- Closes a flying toy's electronics tray from below and holds its removable battery. 200,000 a year.
- Datum: middle of the tray's underside; x aft, y right, z up, mm.
- Tray: 46 x 29, with 3.6 bosses for 1.4 mm screws at (-18, ±15.9) and (13, ±15.9), and side-wall notches 1.4 wide and 1.5 high at x -5.
- Battery: 47 x 23.4 x 10.5, 12.7 g; front at x -19, top at z -1.
- Its lugs, 3 long, 1.2 high and 1.1 proud, are at x -14.5 and 16, undersides z -5.2. A rib on each side is 0.75 proud, with its 60° rear flank at x 4.6, from z -5.2 to -8.2.
- A plug 5.1 wide and 2.5 long hangs down at x -20.3, y 6; its lower end has shoulders 6.6 wide on the front 1.5 mm. Its 4 mm pins point aft at z -5.5.
- A motor pod at x 44.5 blocks straight withdrawal.
- Release by hand; hold through flips and crashes.

The battery has to leave its pins straight, then dodge the pod. Slots in the bay's walls let the lugs slide 4.4 mm aft along ledges, enough for the 4 mm pins, and then drop down 60° ramps. A second ramp above each front lug pushes the battery down.

A finger on each side locks behind the battery's rib with 0.6 mm of overlap. It is 1.2 mm thick and about 8 mm long to its barb, so it strains 1.5 x 1.2 x 0.6 / 8² = 1.7%. That calls for polypropylene. I estimate 10 N of hold, some 80 times the battery's weight, still to be tested.

The 0.8 mm roof closes the tray and takes four screws. A rib across it keeps the latches' roots from spreading, and its ends enter the tray's notches. A funnel narrows to 0.15 mm of play each side of the plug and lines it up. Everything is moulded in one, with openings in the roof for the core.

CAD program (CadQuery, mm):

```python
"""Lower cover. It closes the tray and forms the battery bay. Here z is from the floor, so the brief's datum is at z 18.5."""

import math
import cadquery as cq

DRAFT = 1  # degrees on moulded walls, half of it on ribs
WALL, FRAME_WALL = 0.8, 0.9  # of the lower cover and of the frame
PLAY = 0.2  # between mouldings that slide together
RIM_Z = 18.5  # the tray's underside
TRAY_L = 46
TRAY_W = 29
TRAY_R = 3
EAR_X = (-18, 13)
EAR_Y = 15.9
BOSS_D = 3.6
EARS = [(x, side * EAR_Y) for x in EAR_X for side in (-1, 1)]
CLEAR_D = 1.6
BAY_FRONT, BAY_BOTTOM, BAY_NOSE, BAY_WALL = -19, 10.5, -26.5, 1.1
ROOF_Z, ROOF_W = RIM_Z - WALL, TRAY_W + 0.4
ROOF_RIB_X, ROOF_RIB_T, ROOF_RIB_H, ROOF_RIB_END = -5, 1.2, 2.2, 1.3  # the rib keeps the latches' roots from spreading; its low ends enter notches in the tray
ROOF_VENT_X, ROOF_VENT_Y, ROOF_VENT_W = [(-13, -8), (-1.5, 6.3), (8.1, 20.9)], 4.8, 7.6
SLIDE, RAMP = 4.4, 60  # the module's lugs go up ramps into the bay, then this far forward onto the plug
LATCH_X, LATCH_H, LATCH_T, LATCH_SET_BACK = (-3, 6.6), 5.5, 1.2, 0.75
BARB_X, BARB_LAND, BARB_OVERLAP, BARB_HOLD, BARB_ENTRY = 4.6, 0.3, 0.6, 60, 35  # where the case's rib ends; the flanks that hold, and those that lead in
BARB_OUT = LATCH_SET_BACK  # the rib stands so far out from the case, and clears the finger by the bay's play
POWER_Y = 6
POWER_PIN_L = 4
POWER_BAR = (2.5, 5.1, 2.5)
SUPPLY_X = BAY_FRONT - 0.05 - POWER_BAR[0] / 2
POCKET_PLAY, POCKET_LEAD_IN = 0.15, 0.7
CASE_L = 47
CASE_W = 23.4
LID_H = 4.2
CASE_X, CASE_Z = BAY_FRONT + CASE_L / 2, ROOF_Z - PLAY - LID_H
CASE_LUGS = (-19, 11.5)
CASE_LUG = (3, 1.1, 1.2)


def drafted(x, y, z, length, width, height, radius=0.0, draft=DRAFT):
    """A block centred on x, y that rises from z (or hangs, if height is negative) and narrows by its draft."""
    outline = cq.Workplane("XY", origin=(x, y, z)).rect(length - 2 * radius, width - 2 * radius)
    if radius:
        outline = outline.offset2D(radius)
    return outline.extrude(height, taper=draft)


def lug_track(x):
    """Side view of the way that the lug at x takes: along its ledge, then down between two ramps that push the module out."""
    run = 1 / math.tan(math.radians(RAMP))
    front, ledge, top = CASE_X + x - CASE_LUG[0] / 2, CASE_Z - 0.1, CASE_Z + CASE_LUG[2]
    knee, heel, lean = front + SLIDE - 0.1, front + SLIDE + CASE_LUG[0], (RIM_Z - ledge) * math.tan(math.radians(DRAFT))
    return [(front - PLAY - lean, RIM_Z), (front - PLAY, ledge), (knee, ledge), (knee + (ledge - BAY_BOTTOM) * run, BAY_BOTTOM),
            (heel + (top - BAY_BOTTOM) * run, BAY_BOTTOM), (heel - 0.4 * run, top + 0.4), (heel - 0.4 * run - lean, RIM_Z)]


def through_bay_walls(outline):
    """A side view, cut through both walls of the bay and through its roof above them."""
    slots = cq.Workplane("XZ")
    for side in (-1, 1):
        slot = cq.Workplane("XZ", origin=(0, side * (CASE_W / 2 + PLAY + BAY_WALL / 2), 0)).polyline(outline).close()
        slots = slots.add(slot.extrude(BAY_WALL / 2 + 0.3, both=True))
    return slots.combine()


def barb(x, root, tip, way):
    """A catch seen from above, from the corner at x between its land and its holding flank; its land and lead-in lie towards way."""
    hold, entry = (abs(tip - root) / math.tan(math.radians(angle)) for angle in (BARB_HOLD, BARB_ENTRY))
    return [(x - way * hold, root), (x, tip), (x + way * BARB_LAND, tip), (x + way * (BARB_LAND + entry), root)]


def bay_openings():
    """The plug's pocket with its funnel, and the windows over the latches."""
    inner = CASE_W / 2 + PLAY
    nose_l, floor = BAY_FRONT - BAY_NOSE - 2 * WALL, BAY_BOTTOM + WALL
    half = POWER_BAR[1] / 2 + POCKET_PLAY
    room = drafted(BAY_NOSE + WALL + nose_l / 2, 0, RIM_Z, nose_l, 2 * (inner + BAY_WALL - WALL), floor - RIM_Z, 0.6)
    flank = [(half, floor), (half + 0.1, ROOF_Z - 2), (half + POCKET_LEAD_IN, ROOF_Z), (half + POCKET_LEAD_IN + 0.02, RIM_Z)]
    funnel = (
        cq.Workplane("YZ", origin=(BAY_FRONT - WALL - 0.5, POWER_Y, 0))
        .polyline([(side * y, z) for side in (-1, 1) for y, z in flank[::side]])
        .close()
        .extrude(WALL + 0.6)
    )
    room = room.union(funnel)
    for side in (-1, 1):
        room = room.union(drafted(sum(LATCH_X) / 2 + 0.1, side * (inner + 0.85), RIM_Z, LATCH_X[1] - LATCH_X[0] + 0.4, 2.3, BAY_BOTTOM + LATCH_H - RIM_Z))
    return room


inner, deep, floor = CASE_W / 2 + PLAY, ROOF_Z - BAY_BOTTOM, BAY_BOTTOM + WALL
face, tip = inner + LATCH_SET_BACK, CASE_W / 2 + BARB_OUT - BARB_OVERLAP
bump = barb(BARB_X + BARB_OVERLAP / math.tan(math.radians(BARB_HOLD)) + 0.02, face, tip, 1)
front_track, rear_track = (lug_track(x) for x in CASE_LUGS)
root = front_track[3][0] + 2.5
walls = [(BAY_FRONT - WALL - 0.5, root + 0.5, BAY_WALL), (root, LATCH_X[0], LATCH_SET_BACK + LATCH_T + 0.05), (rear_track[0][0] - 2.5, rear_track[3][0], BAY_WALL)]  # from, to, thickness

ear_r = BOSS_D / 2 - 0.2
cover = (
    cq.Workplane("XY", origin=(0, 0, ROOF_Z))
    .rect(TRAY_L - 2 * TRAY_R, ROOF_W - 2 * TRAY_R)
    .offset2D(TRAY_R)
    .extrude(WALL)
    .pushPoints([(x, 0) for x in EAR_X])
    .rect(BOSS_D - 2 * ear_r, 2 * EAR_Y + BOSS_D - 2 * ear_r)
    .offset2D(ear_r)
    .extrude(WALL)
    .pushPoints(EARS)
    .circle(CLEAR_D / 2)
    .cutBlind(WALL)
)
for x0, x1 in ROOF_VENT_X:
    for side in (-1, 1):
        cover = cover.cut(drafted((x0 + x1) / 2, side * ROOF_VENT_Y, ROOF_Z, x1 - x0, ROOF_VENT_W, WALL, 1.5, draft=0))
cover = cover.cut(drafted(BAY_FRONT + POWER_PIN_L / 2 + 0.6, -ROOF_VENT_Y, ROOF_Z, POWER_PIN_L, ROOF_VENT_W, WALL, 1.5, draft=0))
# the plug's pins pass here
cover = cover.cut(drafted(BAY_FRONT + POWER_PIN_L / 2, POWER_Y, ROOF_Z, POWER_PIN_L + 1.4, POWER_BAR[1] + 2 * (POCKET_PLAY + POCKET_LEAD_IN) + 0.2, WALL, draft=0))

shoulder = TRAY_W / 2 - FRAME_WALL - POCKET_PLAY
end = [(ROOF_W / 2, 0), (ROOF_W / 2 - 0.05, ROOF_RIB_END), (shoulder, ROOF_RIB_END), (shoulder - 0.6, ROOF_RIB_H)]
roof_rib = (
    cq.Workplane("YZ", origin=(ROOF_RIB_X, 0, RIM_Z))
    .polyline([(side * y, z) for side in (-1, 1) for y, z in end[::side]])
    .close()
    .extrude(ROOF_RIB_T / 2, both=True)
)
cover = cover.union(roof_rib)
cover = cover.union(drafted((BAY_NOSE + BAY_FRONT) / 2, 0, ROOF_Z, BAY_FRONT - BAY_NOSE, 2 * (inner + BAY_WALL), -deep, 1.2))
for side in (-1, 1):
    for x0, x1, thick in walls:
        cover = cover.union(drafted((x0 + x1) / 2, side * (inner + thick / 2), ROOF_Z, x1 - x0, thick, -deep, draft=DRAFT / 2))

# the latch: a finger with a barb that closes behind the module's rib
finger = [(LATCH_X[0] - 1, face), *bump, (LATCH_X[1], face), (LATCH_X[1], face + LATCH_T), (LATCH_X[0] - 1, face + LATCH_T)]
latch_top = cq.Wire.makePolygon([cq.Vector(x, y, BAY_BOTTOM + LATCH_H) for x, y in finger], close=True)
latch_end = latch_top.offset2D(-LATCH_H * math.tan(math.radians(DRAFT / 2)), "intersection")[0].translate(cq.Vector(0, 0, -LATCH_H))
latch = cq.Workplane(obj=cq.Solid.makeLoft([latch_top, latch_end], True))
cover = cover.union(latch).union(latch.mirror("XZ"))

cover = (
    cover.cut(bay_openings())
    .cut(through_bay_walls(front_track))
    .cut(through_bay_walls([*rear_track[:4], (rear_track[3][0] + 0.2, RIM_Z)]))
)

# a rib backs the plug, and its slope leads the plug in
back = SUPPLY_X - POWER_BAR[0] / 2 - POCKET_PLAY
plug_rib = (
    cq.Workplane("XZ", origin=(0, POWER_Y, 0))
    .polyline([(BAY_NOSE + 0.5, floor - 0.2), (back, floor - 0.2), (back - 0.05, floor + 3), (back - 2 * POCKET_LEAD_IN, floor + 5), (BAY_NOSE + 0.5, floor + 5)])
    .close()
    .extrude(WALL / 2, both=True)
)

result = cover.union(plug_rib)
```
